- Trim along each long side of a plywood floor on a boat's deck. It guards the edge against knocks and water, and borders a 3 mm non-slip mat.
- The plywood is 12 mm thick, with its side faces 3.2 mm inside the trim's outer line.
- Outer line, from the floor's centre line: 349 mm at the front corner, 383 mm at the aft corner, 995 mm further back.
- The mat begins 30.5 mm inside the outer line.
- Front and aft trims of the same section meet it at the corners. Their ends are mitred at 43.0 and 47.0 degrees.
- It is bonded down; people step on it.
- Salt spray and sun.
- Two to a boat, 40 a year.

Standard extruded angle does this job, so the only work is two saw cuts. 6063-T6 resists salt air and is sold in this section: 30 × 15 × 3 mm.

The 30 mm leg lies on the plywood and stops 0.5 mm short of the mat. Being 3 mm thick, it ends level with the mat's base layer, so there is no edge to trip on. The 15 mm leg hangs down 12 mm below the wide one, which is exactly the plywood's thickness.

Length along the heel is 995 / cos 1.96° = 995.6 mm. Both ends are cut at 45 degrees, and the taper of the floor is left to the front and aft trims. That makes the piece symmetric, so one part fits both sides. The price is at the inner end of each corner joint, where the two cuts differ in length by about 1.5 mm.

The model, in CadQuery:

```python
"""Side edging."""

import math
import cadquery as cq

SHEET = 3  # thickness of both legs
PLATFORM_Y = (395, 1390)
PLATFORM_HALF = (349, 383)
PLATFORM_TAPER = math.degrees(math.atan((PLATFORM_HALF[1] - PLATFORM_HALF[0]) / (PLATFORM_Y[1] - PLATFORM_Y[0])))
EDGING_W, EDGING_H = 30, 15  # angle round the platform
SIDE_EDGING = ((PLATFORM_Y[1] - PLATFORM_Y[0]) / math.cos(math.radians(PLATFORM_TAPER)), 45)


def edging(length, mitre):
    """Angle along x, with its heel on the axis and its wide leg along y. It is drawn upside down: the narrow leg points up."""
    heel = length / 2
    toe = heel - EDGING_W * math.tan(math.radians(mitre))
    plan = (
        cq.Workplane("XY")
        .polyline([(-heel, 0), (heel, 0), (toe, EDGING_W), (-toe, EDGING_W)])
        .close()
        .extrude(EDGING_H)
    )
    return (
        cq.Workplane("YZ")
        .polyline([(0, 0), (EDGING_W, 0), (EDGING_W, SHEET), (SHEET, SHEET), (SHEET, EDGING_H), (0, EDGING_H)])
        .close()
        .extrude(length / 2, both=True)
        .intersect(plan, clean=True)
    )


result = edging(*SIDE_EDGING)
```
